60 a year: the starboard wing section that houses a tail boom's front end on a drone.

Datum: the spar's axis, 512 mm from the aircraft's centre line.
- The inboard neighbour ends in a flat face at 424 mm. The outer wing is swept 3.4 degrees, so its flat root face runs from 535 mm at the trailing edge to 553 at the nose. The aerofoil runs from 136 mm ahead to 191 behind inboard, and from 112 to 193 outboard.
- The spar, 59 x 29 mm, reaches 486 mm. A bar of 53.8 x 23.8 continues it.
- The 40 mm boom lies 31.9 mm below the axis, and starts 27 mm ahead. It must touch the bar. Two M5 bolts with 8.5 mm heads clamp it from below, 8 mm ahead and 18 behind.
- A 13 mm connector faces the boom's end, 9 mm inboard of its axis.
- Looms of up to 14 and 10 mm enter inboard, 49 mm behind and 63 ahead.
- The outer wing's plug, 19 mm in diameter, reaches 20 mm inboard from its root face, 43 mm behind the axis.
- 60 N sideways on the fin acts 1.1 m behind the bolts.

The bolts clamp boom to bar, metal on metal, so this piece must stay out of that joint and still steady the boom sideways. An 18 mm wide opening over the boom lets the two meet, and 10 mm holes below pass the bolt heads.

The boom lies 268 mm deep in a 40.4 mm bore. The fin's side load then leans on the bore's rear end, 236 mm behind the bolts, with 60 x 1.1 / 0.236 = 280 N. A shorter seat would raise that force.

Wing section, boom fairing, spar passage, connector seat and loom holes are all in one body. Sintered PA12 makes it without a tool or cores. The wing part is hollow, with a 1.6 mm skin and an inboard wall of about 2 mm. The fairing starts as a slim nose 103 mm ahead of the spar, and tapers behind to about 1.5 mm round the boom.

The part in build123d (millimetres):

```python
"""Starboard pylon. The origin lies on the aircraft's centre line, 1231 ahead of the spar's axis and 130.4 below it.
+x is port, +y is aft and +z is up. The piece is built on the port side, and mirrored at the end."""

import math
from bisect import bisect
from functools import cache
from build123d import *

ADD, CUT, KEEP = Mode.ADD, Mode.SUBTRACT, Mode.INTERSECT
BOND = 0.15  # glue line
WALL, THIN_WALL = 2, 1.6  # sintered shells
POD_LEAN = 1.2
ROOT_X, ROOT_TE, WING_Z = 535, 1424, 116
SWEEP, INCIDENCE = 3.4, 2.7
BAY = 610
THICK, DROOP, EDGE = 0.135, 0.06, 0.8  # thickness and nose droop in chords; half the trailing edge
CREST, STRAIGHT = 0.3, 0.6  # thickest place, and where the straight wedge begins, in chords
BLEND_ROWS = [(50, 730, 48, 1520, 50, 0.182, 0.102, 1.5), (120, 822, 70, 1482, 71, 0.177, 0.101, 1.4), (160, 900, 90, 1466, 79, 0.165, 0.104, 1.2),
              (220, 974, 108, 1449, 90, 0.15, 0.1, 0.85), (300, 1039, 121, 1433, 101, 0.139, 0.086, 0.45), (400, 1087, 128, 1422, 111, THICK, 0.065, 0.1),
              (480, 1110, 130, 1421, 115, THICK, DROOP, 0), (560, 1121, 130, 1425, WING_Z, THICK, DROOP, 0)]
PYLON_X = 424
SPAR_BACK, SPAR_UP = 185, 5.7  # the spar's axis at the tip, from the trailing edge and the chord plane
SPARS = {"Inner spar": (58, 28, 2.1, 0, BAY - 1), "Middle spar": (50, 23, 1.8, BAY - 110, 2 * BAY - 1), "Outer spar": (36, 19, 1.7, 2 * BAY - 100, 3 * BAY - BOND)}
SPAR_SHIFT = {name: SPARS["Outer spar"][0] / 2 + sum(size[2] + BOND for size in list(SPARS.values())[k:-1]) - SPARS[name][0] / 2 for k, name in enumerate(SPARS)}  # of its axis, aft
BOOM_X = 512
BOOM_D = 40
BOOM_FROM = 1204


def sin(a):
    return math.sin(math.radians(a))


def cos(a):
    return math.cos(math.radians(a))


def tan(a):
    return math.tan(math.radians(a))


def steps(a, b, count):
    return [a + (b - a) * k / (count - 1) for k in range(count)]


def at(point, way=(0, 0, 1), x=None):
    """A place whose Z points along way."""
    return Plane(point, x_dir=x, z_dir=way).location


def spot(place, *point):
    return (place * Pos(*point)).position if point else place.position


WING_IN_POD = Pos(ROOT_X, ROOT_TE, WING_Z) * Rot(0, 0, SWEEP) * Rot(-INCIDENCE, 0, 0)
SPAR_IN_WING = Pos(0, -SPAR_BACK, SPAR_UP) * Rot(INCIDENCE, 0, 0)  # the spars stand upright
SPAR_ROOT = spot(WING_IN_POD * SPAR_IN_WING, 0, SPAR_SHIFT["Inner spar"], 0)
SPAR_Y, SPAR_Z = SPAR_ROOT.Y - (SPAR_ROOT.X - BOOM_X) * tan(SWEEP), SPAR_ROOT.Z  # the centre spar
CENTRE_W = 59
CENTRE_H = 29
JOINER_H = 23.8
BOOM_Z = SPAR_Z - JOINER_H / 2 - BOOM_D / 2
FORWARD = (0, -1, 0)
DOWN = (0, 0, -1)
PORT = (1, 0, 0)


def rod(d, a, b, mode=ADD):
    run = Vector(b) - Vector(a)
    add(Solid.make_cylinder(d / 2, run.length, Plane(a, z_dir=run)), mode=mode)


def holes(d, places, depth, above=0, mode=CUT):
    """Holes that go down from each place."""
    add([Solid.make_cylinder(d / 2, depth + above, Plane(p * Pos(0, 0, -depth))) for p in places], mode=mode)


def box(xs, ys, zs, place=Pos()):
    return Solid.make_box(xs[1] - xs[0], ys[1] - ys[0], zs[1] - zs[0], Plane(place * Pos(xs[0], ys[0], zs[0])))


def block(xs, ys, zs, mode=ADD, place=Pos()):
    add(box(xs, ys, zs, place), mode=mode)


def between(rows, s):
    """The row at station s, on curves through the given rows that never overshoot them."""
    k = min(max(bisect([r[0] for r in rows], s) - 1, 0), len(rows) - 2)
    rate = lambda i: [(v - u) / (rows[i + 1][0] - rows[i][0]) for u, v in zip(rows[i], rows[i + 1])]
    blend = lambda i: [2 * p * q / (p + q) if p * q > 0 else 0 for p, q in zip(rate(i - 1), rate(i))]
    slope = lambda i: rate(0) if i == 0 else rate(i - 1) if i == len(rows) - 1 else blend(i)
    h = rows[k + 1][0] - rows[k][0]
    t = (s - rows[k][0]) / h
    if not 0 <= t <= 1:
        end = k + (t > 1)
        return [v + p * (s - rows[end][0]) for v, p in zip(rows[end], slope(end))]
    return [(1 + 2 * t) * (1 - t) ** 2 * a + t * (1 - t) ** 2 * h * p + t * t * (3 - 2 * t) * b + t * t * (t - 1) * h * q
            for a, b, p, q in zip(rows[k], rows[k + 1], slope(k), slope(k + 1))]


def inset(rows, y, wall=0):
    """The fairing's row at y, one wall further in."""
    row, ahead, behind = between(rows, y), between(rows, y - 1), between(rows, y + 1)
    side, bottom, top = (wall * math.hypot(1, (behind[i] - ahead[i]) / 2) for i in (1, 2, 3))
    return (y, row[1] - side, row[2] + bottom, row[3] - top, *row[4:])


def oval_point(row, angle):
    """The point of a fairing row at that angle from port."""
    y, half, bottom, top, above, below, mid = row
    full, high = (above, top - mid) if sin(angle) > 0 else (below, mid - bottom)
    r = (abs(cos(angle)) ** full + abs(sin(angle)) ** full) ** (-1 / full)
    z = high * r * sin(angle)
    return Vector((half - tan(POD_LEAN) * abs(z)) * r * cos(angle), y, mid + z)


def oval_arc(row, a, b, count=7):
    point, step = lambda t: oval_point(row, t), (b - a) / (count - 1)
    ends = [(point(a + step / 100) - point(a)) * 100, (point(b) - point(b - step / 100)) * 100]
    return Edge.make_spline([point(t) for t in steps(a, b, count)], ends, parameters=list(range(count)), scale=False)


def oval(row):
    return Wire([oval_arc(row, a, a + 90, 9) for a in (-45, 45, 135, 225)])


def hull(rows, wall=0, start=None, end=None, count=8):
    """A smooth body along y through the fairing's rows; with a wall, the room inside it."""
    ys = steps(rows[0][0] if start is None else start, rows[-1][0] if end is None else end, count)
    return Solid.make_loft([oval(inset(rows, y, wall)) for y in ys])


def half_thickness(u):
    """The aerofoil's thickness at u chords from the nose, as a share of its greatest: a NACA nose and a straight wedge."""
    if u < CREST:
        return (0.2969 * math.sqrt(max(u, 0)) - 0.126 * u - 0.3516 * u ** 2 + 0.2843 * u ** 3 - 0.1015 * u ** 4) / 0.10003
    run = STRAIGHT - CREST
    bow = 1 / (2 * run * (1 - CREST) - run * run)
    return 1 - bow * (u - CREST) ** 2 if u < STRAIGHT else 2 * bow * run * (1 - u)


def foil_point(chord, u, side, thick=THICK, droop=DROOP, shift=0):
    """(Y, Z) on the upper (1) or lower (-1) face; the trailing edge is the origin."""
    mean = droop * (1 - u - (max(STRAIGHT - u, 0) / STRAIGHT) ** 2)
    return (u + shift * u * (1 - u) ** 2 - 1) * chord, chord * (mean + side * thick / 2 * half_thickness(u)) + side * EDGE * min(u / STRAIGHT, 1)


def foil(chord, wall=0, back=0, count=13, **shape):
    """Points from the upper trailing edge round the nose to the lower; cut off 'back' ahead of the trailing edge, and one wall further in."""
    point = lambda t: foil_point(chord, (1 - back / chord) * (1 - cos(90 * t)), 1 if t > 0 else -1, **shape)
    points = []
    for t in steps(1, -1, 2 * count - 1):
        (y, z), (y0, z0), (y1, z1) = point(t), point(t + 0.001), point(t - 0.001)
        run = math.hypot(y1 - y0, z1 - z0)
        points.append((y - wall * (z1 - z0) / run * (abs(t) < 1), z + wall * (y1 - y0) / run * (t != 0)))
    return points


def curve(points):
    return Edge.make_spline([Vector(p) for p in points], parameters=list(range(len(points))))


def arcs(points, every):
    """The curve through the points, as an edge for every so many of them."""
    line, knots = curve(points), [Vector(p) for p in points[::every]]
    return [line.trim(a, b) for a, b in zip(knots, knots[1:])]


def section(points, place, every=None):
    """An aerofoil in the YZ plane of a place, shut at its trailing edge."""
    points = [spot(place, 0, y, z) for y, z in points]
    return Wire([*(arcs(points, every) if every else [curve(points)]), Edge.make_line(points[-1], points[0])])


SPAR_HALF = 486
LOOM_AT = (-151, 8.5)  # the wing's plug lies behind the spar
PYLON_END = 1472
PYLON_ROWS = [(1128, 3, 22, 30, 2, 2, 27), (1142, 12, 10, 34, 2.2, 2.2, 26), (1160, 18, -5, 36, 2.6, 2.4, 22), (1185, 21.5, -20, 36, 3, 2.4, 14),
              (1235, 23, -28, 34, 3, 2.4, 4), (1330, 23, -26, 30, 2.6, 2.3, 0), (1420, 22.5, -23, 23, 2.1, 2.1, 0), (PYLON_END, 21.8, -21.6, 21.6, 2, 2, 0)]
BOOM_PLUG_X = -9
BOOM_SOCKET_D = 13
BOOM_WALL_T = 4
BOOM_PLUG_IN_BOOM = at((BOOM_PLUG_X, BOOM_FROM, 0), FORWARD, PORT)
BOOM_BOLT_Y, SADDLE_Z, HEAD_WAY = (-8, 18), 11, 10
JOINER_WAY, BOOM_WINDOW = (SPAR_Y - 28, SPAR_Y + 30), 18  # in the pylon: the joiner's room, and the width of the opening through which the boom meets it
BOOM_BOLTS_IN_BOOM = [at((0, SPAR_Y + y, SADDLE_Z), DOWN) for y in BOOM_BOLT_Y]


def blend_section(x, wall):
    _, nose_y, nose_z, tail_y, tail_z, thick, droop, shift = between(BLEND_ROWS, x)
    nose_y += wall * (between(BLEND_ROWS, x + 1)[1] - between(BLEND_ROWS, x - 1)[1])  # the swept nose keeps its wall
    pitch = math.degrees(math.atan2(nose_z - tail_z, tail_y - nose_y))
    points = foil((tail_y - nose_y) / cos(pitch), wall, 20 * bool(wall), thick=thick, droop=droop, shift=shift)
    return section(points, Pos(x, tail_y, tail_z) * Rot(-pitch, 0, 0))


@cache
def blend_body(wall=0):
    return Solid.make_loft([blend_section(x, wall) for x in steps(BLEND_ROWS[0][0], BLEND_ROWS[-1][0], 11)])


def spar_way(x0, x1):
    y, z = CENTRE_W / 2 + BOND, CENTRE_H / 2 + BOND
    block((x0, x1), (-y, y), (-z, z), CUT, Pos(0, SPAR_Y, SPAR_Z))


LOOM_WALL_HOLES = [(1280, 128, 16), (1168, 130, 12)]  # y, z and diameter: for the wing's loom and the tail's


def loom_way(x0, x1):
    for y, z, d in LOOM_WALL_HOLES:
        rod(d, (x0, y, z), (x1, y, z), CUT)


@cache
def make_port_pylon():
    root = lambda s: Plane(WING_IN_POD * Pos(s, 0, 0) * Rot(0, 90, 0))
    with BuildPart() as room:
        add(blend_body(THIN_WALL))
        block((PYLON_X + WALL, 600), (1000, 1385), (0, 250), KEEP)
        split(bisect_by=root(-3), keep=Keep.BOTTOM)
        block((BOOM_X - 25, BOOM_X + 25), (BOOM_FROM - BOOM_WALL_T, 1500), (0, BOOM_Z + BOOM_D / 2 + WALL), CUT)
    with BuildPart() as pylon:
        add(blend_body())
        block((PYLON_X + BOND, 600), (1000, 1500), (0, 250), KEEP)
        split(bisect_by=root(-0.3), keep=Keep.BOTTOM)
        add(hull(PYLON_ROWS, count=12).moved(Pos(BOOM_X, 0, BOOM_Z)))
        add(room.part, mode=CUT)
        add(hull(PYLON_ROWS, WALL + 0.5, 1150, BOOM_FROM - BOOM_WALL_T - 1, 5).moved(Pos(BOOM_X, 0, BOOM_Z)), mode=CUT)
        rod(BOOM_D + 0.4, (BOOM_X, BOOM_FROM - 0.5, BOOM_Z), (BOOM_X, PYLON_END + 1, BOOM_Z), CUT)
        spar_way(PYLON_X - 1, SPAR_HALF + 2)
        block((SPAR_HALF, 570), JOINER_WAY, (SPAR_Z - JOINER_H / 2 - 0.5, SPAR_Z + JOINER_H / 2 + 0.5), CUT)
        block((BOOM_X - BOOM_WINDOW / 2, BOOM_X + BOOM_WINDOW / 2), (BOOM_FROM - 0.5, JOINER_WAY[1]), (BOOM_Z, SPAR_Z), CUT)
        loom_way(PYLON_X - 1, PYLON_X + 5)
        holes(BOOM_SOCKET_D + 2 * BOND, [Pos(BOOM_X, 0, BOOM_Z) * BOOM_PLUG_IN_BOOM], 0, BOOM_WALL_T + 2)
        rod(20, spot(WING_IN_POD, -24, *LOOM_AT), spot(WING_IN_POD, 1, *LOOM_AT), CUT)
        holes(HEAD_WAY, [Pos(BOOM_X, 0, BOOM_Z) * p for p in BOOM_BOLTS_IN_BOOM], 0, BOOM_D + 5)
    return pylon.part


part = make_port_pylon()

with BuildPart() as piece:
    add(part)
    mirror(about=Plane.YZ, mode=Mode.REPLACE)

result = piece.part
```
